In a turbomolecular pump, thin stators alternate with spinning blade rows, and rings between the stators' rims set their heights. This ring lies on a rim 0.76 mm thick, made of two loose halves 186.6 mm across, and has to hold the underside of the next stator 8.74 mm above that rim's top, the datum. The part beneath ends in a spigot, 186.9 mm across and 1.2 mm high, right under the rim, and the next ring up expects the same spigot on this one; blade tips sweep a 180 mm circle inside at 36,000 rpm, and the casing's bore is 190 mm. Axial gaps to the blades are only about 1 mm, and the stack is pressed together from above. It works in high vacuum, and at three a pump we need 1,200 a year.

Each ring has two tasks, height and centring, and I keep them on separate faces. The flat faces clamp the stators' rims and lie 8.74 mm apart. They must be parallel, because the blades pass at about 1 mm.

For centring, a skirt of 187 mm bore reaches 1.76 mm down from the lower face. It keeps the two halves together and slips 1 mm over the spigot below, with 0.05 mm of play a side. It ends 0.2 mm above the step there, so the pressing force always goes through the rims. The top has the same spigot, 186.9 mm across and 1.2 mm high, for the next ring.

The bore is 181.6 mm, which leaves the blade tips 0.8 mm and still grips 2.5 mm of rim. The outside is 189.4 mm, 0.3 mm clear of the casing, so only the rings centre one another.

I turn it from 6061 tube, and leave it bare for the vacuum.

The part in CadQuery (millimetres):

```python
"""Lower spacer."""

import cadquery as cq

FIT = 0.05
STATOR_T = 0.76
GAP = 1
STATOR_H = 3.5
ROW_H = 4
SPACER_D = 189.4
SPACER_BORE = 181.6
NEST_D = 187
NEST_H = 1.2

pitch = STATOR_H + ROW_H + 2 * GAP
spigot = NEST_D - 2 * FIT
lip = NEST_H

top, skirt = pitch - STATOR_T, -STATOR_T - NEST_H + 0.2

result = (
    cq.Workplane("XZ")
    .polyline([
        (SPACER_BORE / 2, 0),
        (NEST_D / 2, 0),
        (NEST_D / 2, skirt + 0.2),
        (NEST_D / 2 + 0.2, skirt),
        (SPACER_D / 2, skirt),
        (SPACER_D / 2, top - lip - 0.3),
        (SPACER_D / 2 - 0.3, top - lip),
        (spigot / 2, top - lip),
        (spigot / 2, top),
        (SPACER_BORE / 2, top),
    ])
    .close()
    .revolve(360, (0, 0, 0), (0, 1, 0))
)
```
